All leads from a robot's controller plug in here, on the lid of a box at its foot. Positions are (across, up) from the panel's centre, seen from outside.

- Box rim: 380 × 194 mm, with an 8 mm wide gasket; M6 posts at (±111, ±70)
- Two power sockets at (±34, −11): body opening 46 × 76 mm, M4 screws 47 mm above and below
- Battery holder at (−135, −5): opening 78 × 78 mm, M4 screws likewise; 0.6 kg of cells
- Signal socket at (155, 68): 21 mm hole
- Air and signal unions at (−77, −30) and (−77, 8): 16.5 mm holes
- Circuit board behind, on M3 posts at (135 ± 33, −8 ± 47)
- Harness post behind: M6 screw at (0, −11)
- Earth lead behind: M6 screw at (−138, 72)
- Must stay flat on its gasket when plugs are pulled; indoors, oil mist
- 1,000 a year

Everything lies in one plane, so this is a flat laser-cut plate of S235, 380 × 194 mm like the box's rim, with 4 mm corner radii.

The thickness is 4 mm. That keeps the rim flat on its gasket between four screws, and it lets the plate hold its own threads: an M4 gets 4 / 0.7 = 5.7 turns. Power sockets, battery holder, board posts and earth lead therefore need no loose nuts behind the panel, where a fitter could not hold them once the box is closed.

The box screws and the harness post's screw pass through 6.6 mm clearance holes. That post sits in the 22 mm web between the power sockets, which leaves 7.7 mm of steel on each side of its hole. The rectangular openings have 3 mm corner radii. Holes to be threaded are drilled and tapped after cutting.

CAD program (CadQuery, mm):

```python
"""Connector panel."""

import cadquery as cq


def corners(*points):
    """Each point, mirrored into all four quarters."""
    return [(sx * x, sy * y) for x, y in points for sx, sy in ((1, 1), (-1, 1), (-1, -1), (1, -1))]


CLEARANCE = {3: 3.4, 4: 4.5, 5: 5.5, 6: 6.6, 8: 9, 10: 11, 12: 13.5, 16: 17.5, 20: 24}
BOX_W = 380
BOX_H = 194
PANEL_SHEET = 4
BOX_POSTS = corners((111, 70))
POWER_SOCKETS = [(-34, -11), (34, -11)]
POWER_CUTOUT = (46, 76)
STAY = (0, POWER_SOCKETS[0][1])
INSERT_SCREWS = 47
SIGNAL_SOCKET = (155, 68)
SIGNAL_CUTOUT = 21
BATTERY_AT = (-135, -5)
BATTERY_CUTOUT = (78, 78)
BOARD_AT = (135, -8)
BOARD_HOLES = corners((33, 47))
TOOL_INLETS = [(-77, -30), (-77, 8)]
BULKHEAD_HOLE = 16.5
PANEL_BOLTS = BOX_POSTS
STAY_BOLTS = [STAY]
SOCKET_BOLTS = [(x, y + up) for x, y in POWER_SOCKETS for up in (-INSERT_SCREWS, INSERT_SCREWS)]
BATTERY_BOLTS = [(BATTERY_AT[0], BATTERY_AT[1] + up) for up in (-INSERT_SCREWS, INSERT_SCREWS)]
PANEL_BOND = [(-138, 72)]
BOARD_BOLTS = [(BOARD_AT[0] + x, BOARD_AT[1] + y) for x, y in BOARD_HOLES]


def cutout(points, size):
    """Rounded rectangular openings, as solids to cut away."""
    return cq.Workplane("XY").pushPoints(points).rect(*size).extrude(PANEL_SHEET).edges("|Z").fillet(3)


def panel_blank():
    return (
        cq.Workplane("XY")
        .rect(BOX_W, BOX_H)
        .extrude(PANEL_SHEET)
        .edges("|Z")
        .fillet(4)
        .cut(cutout(POWER_SOCKETS, POWER_CUTOUT))
        .cut(cutout([BATTERY_AT], BATTERY_CUTOUT))
    )


result = (
    panel_blank()
    .faces(">Z")
    .workplane(origin=(0, 0, PANEL_SHEET))
    .pushPoints([SIGNAL_SOCKET])
    .hole(SIGNAL_CUTOUT)
    .pushPoints(TOOL_INLETS)
    .hole(BULKHEAD_HOLE)
    # clearance holes
    .pushPoints(PANEL_BOLTS + STAY_BOLTS)
    .hole(CLEARANCE[6])
    # threaded holes, at their full thread diameters
    .pushPoints(SOCKET_BOLTS + BATTERY_BOLTS)
    .hole(4)
    .pushPoints(PANEL_BOND)
    .hole(6)
    .pushPoints(BOARD_BOLTS)
    .hole(3)
)
```
